A control transformer leaves the factory with its two mains windings unconnected. The fitter joins neighbouring terminals with this loose part: one piece for 480 V, two side by side for 240 V.

- Terminals: four in a row at 15.8 mm pitch, flat tinned brass, 6 mm wide, all at one height.
- Screws: M3.5, head 7 mm across, tightened to 0.8 N·m. They open 2.4 mm and should stay in while the part is fitted from the row's outer side.
- A supply lug may share a screw with the part.
- Room, from the line through the screws: 5.8 mm toward the coil. Between the middle screws a rib rises to 0.8 mm below the terminal faces.
- Bare metal of different connections: at least 5.5 mm apart in air.
- Current: 0.235 A, continuous, for years in a cabinet at 40 °C.
- Quantity: 100,000 a year, two with each transformer.

Since the screws stay in, the link has two slots open to the same long edge and slides under both heads at once. The slots are 15.8 mm apart and 3.8 mm wide, which leaves 0.15 mm on each side of the shank. Their round ends centre the link on the screws.

It is 22.8 × 7 mm, so it ends level with the outer edges of the 7 mm heads. Two links side by side for 240 V are then 15.8 − 7 = 8.8 mm apart, against the 5.5 mm required. The link can be flat, because the rib lies below the terminal faces.

I stamp it from 0.8 mm brass and tin it, to match the terminals it touches. That thickness leaves 1.6 mm under an open head for the supply lug. The narrowest strip, behind each slot, is 1.6 mm wide and would carry only 0.235 / (1.6 × 0.8) = 0.18 A/mm². The die pierces both slots, and blanking then opens them to the edge.

The part in CadQuery (millimetres):

```python
"""Voltage link."""

import cadquery as cq

POLE_PITCH = 15.8
TERMINAL_T = 0.8
SCREW_HOLE = 3.8
HEAD_D = 7
LINK_L, LINK_W, LINK_R = POLE_PITCH + HEAD_D, HEAD_D, 0.5

link = (
    cq.Workplane("XY")
    .box(LINK_L, LINK_W, TERMINAL_T, centered=(True, True, False))
    .edges("|Z")
    .fillet(LINK_R)
    .pushPoints([(-POLE_PITCH / 2, -LINK_W / 2), (POLE_PITCH / 2, -LINK_W / 2)])
    .slot2D(LINK_W + SCREW_HOLE, SCREW_HOLE, 90)
    .cutBlind(TERMINAL_T)
)

result = link
```
